Background: a lifting actuator on a mobile glazing machine stands on a cross pin held between two identical plates. Design one plate.

- The pin is 25 mm in diameter. Its axis is the datum.
- The plates stand on a steel box beam, 80 x 50 x 5 mm, and can be welded to it. Its top is 37 mm below the axis and 80 mm wide fore and aft, with edges rounded to 10 mm radius.
- The actuator's eye, 30 mm wide, sits between the plates with 1 mm of play.
- The actuator's housing is wider than the pair. It begins 34 mm above the axis and leans up to 7° fore or aft.
- A head of 33 mm and a washer of 34 mm diameter bear on the outer faces.
- The actuator pushes with 16 kN, shared by two plates.
- Four per machine, 240 a year.

Each plate carries 8 kN, nearly straight down. In 10 mm S355 the pin bears at 8,000 / (25 x 10) = 32 MPa, so the plate can be plain laser-cut stock.

The housing overhead sets the outline. The top corners are rounded to 28 mm radius, which leaves about 6 mm to the housing over the whole 7° of lean; a square corner of the same height and width would eat into that as the actuator tips. The rounding still gives the washer and the pin's head a full seat.

The foot is 60 mm long and takes up all the flat between the beam's rounded edges. The welds at its ends lie where the rounding begins; under a 5 mm leg it falls away by 1.3 mm, which the weld fills. The pin holes are reamed in line after welding, because heat pulls the plates out of line and the pin has to pass both. A hole cut at 25 mm would leave the reamer nothing to cut. It is laser-cut at 24 mm instead, so that reaming to 25 mm can take out up to 0.5 mm of misalignment.

The part in CadQuery (millimetres):

```python
"""Foot lug."""

import cadquery as cq

PLATE = 10
FLOOR_Z = 178
FOOT = (-565, 265)  # pin of the lift actuators
FOOT_BEAM = (80, 50, 5)
FOOT_DROP = FOOT[1] - FLOOR_Z - FOOT_BEAM[1]
PIN_D = 25
REAM_STOCK = 1  # off the hole's diameter as cut; it is reamed to PIN_D in line after welding


result = (
    cq.Workplane("XY")
    .box(60, FOOT_DROP + 28, PLATE, centered=(True, False, False))
    .translate((0, -FOOT_DROP, 0))
    .edges("|Z and >Y")
    .fillet(28)
    .faces(">Z")
    .workplane(origin=(0, 0, 0))
    .hole(PIN_D - REAM_STOCK)
)
```
